A phone's clamp stands on a small bridge on a machine table. Design the bridge's foot. Measure from its centre, x along the phone's hinge and y to the rear.

- The table has M5 threads at x ±77, y ±38 mm, 9.5 mm deep.
- The foot must shift 2 mm either way in y, to bring the hinge onto the machine's axis, and then be locked.
- Two upright walls stand on it, centred at x ±105 mm, each 10 mm thick and 100 mm deep. Their lower edges have M4 threads at y ±30 mm, 12 mm deep.
- A plate closes the bridge 49 mm above the foot; front and rear stay open for a key.
- Its underside must lie flat on the table.
- Worst load: 15 N front to rear, 272 mm above the table.
- Indoor, dry. 60 a year.

The foot has to slide, lie flat and hold two walls, so screws enter it from both sides and the heads below must be sunk.

It is a 220 x 100 x 12 mm plate, milled from aluminium 6061-T6 and anodised. The M5 holes are slots 5.5 mm wide with 4 mm between end centres, which gives the 2 mm either way. Their counterbores are slots too, 5.5 mm deep, so a head stays seated at both ends. They lie 12 mm inside the front and rear edges, where an angled key reaches them.

The walls are screwed from below. Counterbores 6.5 mm deep hide the M4 heads and leave 5.5 mm under them, so a 16 mm screw enters the wall 10.5 mm.

The load is slight: 15 N × 272 mm over 76 mm of screw spacing is 54 N on a pair. Four 5 mm holes at x ±77, y ±4 stay open.

The part in build123d (millimetres):

```python
"""Riser base."""

from build123d import *

UP = (0, 0, 1)
DOWN = (0, 0, -1)
ON_FLOOR, HANGING = (Align.CENTER, Align.CENTER, Align.MIN), (Align.CENTER, Align.CENTER, Align.MAX)


def both(size):
    return (-size, size)


def grid(xs, ys):
    return [(x, y) for x in xs for y in ys]


def level(points, z):
    return [(x, y, z) for x, y in points]


CLEARANCE = {3: 3.4, 4: 4.5, 5: 5.5, 6: 6.6, 8: 9}
COUNTERBORE = {3: 6, 4: 7.5, 5: 9.5, 6: 11, 8: 14}
RISER_L = 220
RISER_W = 100
BASE_T = 12
WALL_T = 10
WALL_X = (RISER_L - WALL_T) / 2
WALL_SCREW_Y = 30
WALL_GRIP = 5.5
WALL_SCREWS = grid(both(WALL_X), both(WALL_SCREW_Y))
RISER_SCREWS, RISER_SLOT, RISER_SINK = grid(both(77), both(38)), 4, 5.5
RISER_DOWEL_D, RISER_DOWEL_HOLES = 5, grid(both(77), both(4))  # left open: the slots set each hinge on the swing axis


def facing(way, points):
    return [Location(Plane(origin=p, z_dir=way)) for p in points]


def on(way, points):
    return Locations(*facing(way, points))


def bore(d, depth):
    Cylinder(d / 2, depth, align=HANGING, mode=Mode.SUBTRACT)


def counterbored(m, sink, depth):
    bore(CLEARANCE[m], depth)
    bore(COUNTERBORE[m], sink)


with BuildPart() as base:
    Box(RISER_L, RISER_W, BASE_T, align=ON_FLOOR)
    for width, depth in ((CLEARANCE[5], BASE_T), (COUNTERBORE[5], RISER_SINK)):
        with BuildSketch(Plane.XY.offset(BASE_T)):
            with Locations(*RISER_SCREWS):
                SlotCenterToCenter(RISER_SLOT, width, rotation=90)
        extrude(amount=-depth, mode=Mode.SUBTRACT)
    with on(UP, level(RISER_DOWEL_HOLES, BASE_T)):
        bore(RISER_DOWEL_D, BASE_T)
    with on(DOWN, level(WALL_SCREWS, 0)):
        counterbored(4, BASE_T - WALL_GRIP, BASE_T)

result = base.part
```
